We need the metal body of a female F port, 3/8-32 UNEF, two per instrument and so 600,000 a year. It is fitted from inside through a plastic wall and carries the cable's ground.

Datum: the wall's inner face, outward positive. The wall is 4.2 mm thick with a 9.7 mm hole; a 0.69 washer and a 2.46 nut follow. At least 8 mm of thread must stay free beyond the nut. Inside, two flat guides 12.15 mm apart stand 3.3 mm off the wall.

A 0.2 mm ground strip with a 6.5 mm hole lies on the inner end and must be joined for good, metal to metal, whatever the nut does. A plastic insulator fills the outer end: head 6.18 in diameter and 3.05 long with a 6.4 ring at its inner end, tube 5.4 at the head and tapering to 5.0 over its 9.5 mm. The plug must seat on metal, on a flat from 6.1 to 7.2 mm.

Plugs are tightened to 1.5 N m, and cables tug with 100 N at the tip.

Zinc die casting gives the hexagon, spigot and tapered bore without cutting, which matters at 600,000. One chucking then adds neck, knurl, seat, groove and thread, and nickel plating follows.

The hexagon is 12 mm across flats, so it slides between the guides with 0.15 mm of play, and 3.5 mm thick. Next to it a 9.75 mm neck, 3 mm long, is knurled to bite into the 9.7 mm hole. The program leaves out the knurl's teeth: they must stand 0.2 mm above the neck, which by itself overlaps the hole by only 0.025 mm a side. At 1.5 N m that is about 310 N at its surface, or 3.3 MPa of shear in the plastic.

The tip stands at 18.7 mm and the thread ends at 16.9, which leaves 9.5 mm beyond the nut. The plug's 790 N or so of clamp (1.5 N m / (0.2 x 9.5 mm)) on the flat ring of 11.5 mm² makes 69 MPa, which zinc bears.

A 6.4 mm spigot passes through the ground strip and is riveted over to 7.6 mm. The 6.1 mm mouth has a shoulder for the insulator's head and a groove for its ring.

CAD program (CadQuery, mm):

```python
"""Barrel."""

from math import cos, radians, tan
import cadquery as cq

DRAFT = 1
F_D = 9.525
F_HOLE = 9.7
TIP_X = 60
PAD_X = 41.3  # flat seat inside the wall, z = 0 here; this and TIP_X count from the instrument's middle
NOSE_D, NOSE_L, NOSE_R, MOUTH_D = 8.4, 1.8, 0.6, 6.1  # the plug seats on a flat from 6.1 to 7.2, as ANSI/SCTE 01 asks
FLANGE_AF = 12
FLANGE_D = 13
FLANGE_T = 3.5
CAST_DRAFT = 1.2
NECK_D, NECK_L = F_HOLE + 0.05, 3  # once the hexagon is between its guides, a straight knurl bites into the wall and bears the plug's torque
SPIGOT_D, STAKE_D, STAKE_H = 6.4, 7.6, 0.7  # the spigot is riveted over the ground bracket
BORE_D, MOUTH_L, GROOVE, GROOVE_W = 5.6, 3.2, 0.2, 1
BRACKET_T = 0.2
BARREL_L = TIP_X - PAD_X


def bore_r(z):
    return BORE_D / 2 - (BARREL_L - MOUTH_L - z) * tan(radians(CAST_DRAFT))


r, nose_z, seat_z, stake_z = F_D / 2, BARREL_L - NOSE_L, BARREL_L - MOUTH_L, -FLANGE_T - BRACKET_T

barrel = (
    cq.Workplane("XZ")
    .moveTo(bore_r(-FLANGE_T), -FLANGE_T)
    .lineTo(FLANGE_D / 2, -FLANGE_T)
    .lineTo(FLANGE_D / 2 - FLANGE_T * tan(radians(DRAFT)), 0)
    .lineTo(NECK_D / 2, 0)
    .lineTo(NECK_D / 2, NECK_L)
    .lineTo(r, NECK_L + (NECK_D - F_D) / 2)
    .lineTo(r, nose_z - (F_D - NOSE_D) / 2)
    .lineTo(NOSE_D / 2, nose_z)
    .lineTo(NOSE_D / 2, BARREL_L - NOSE_R)
    .tangentArcPoint((-NOSE_R, NOSE_R))
    .lineTo(MOUTH_D / 2, BARREL_L)
    .lineTo(MOUTH_D / 2, seat_z)
    .lineTo(BORE_D / 2, seat_z)
    .close()
    .revolve(360, (0, 0, 0), (0, 1, 0))
)

hexagon = (
    cq.Workplane("XY", origin=(0, 0, -FLANGE_T))
    .polygon(6, FLANGE_AF / cos(radians(30)))
    .extrude(FLANGE_T + BARREL_L, taper=DRAFT)
)
groove = cq.Workplane("XY", origin=(0, 0, seat_z)).circle(MOUTH_D / 2 + GROOVE).extrude(GROOVE_W)

# the spigot as riveted
spigot = (
    cq.Workplane("XZ")
    .moveTo(bore_r(-FLANGE_T), -FLANGE_T)
    .lineTo(bore_r(stake_z - STAKE_H), stake_z - STAKE_H)
    .lineTo(STAKE_D / 2 - 0.4, stake_z - STAKE_H)
    .tangentArcPoint((0.4, 0.4))
    .lineTo(STAKE_D / 2, stake_z)
    .lineTo(SPIGOT_D / 2, stake_z)
    .lineTo(SPIGOT_D / 2, -FLANGE_T)
    .close()
    .revolve(360, (0, 0, 0), (0, 1, 0))
)

result = barrel.intersect(hexagon).cut(groove).union(spigot)
```
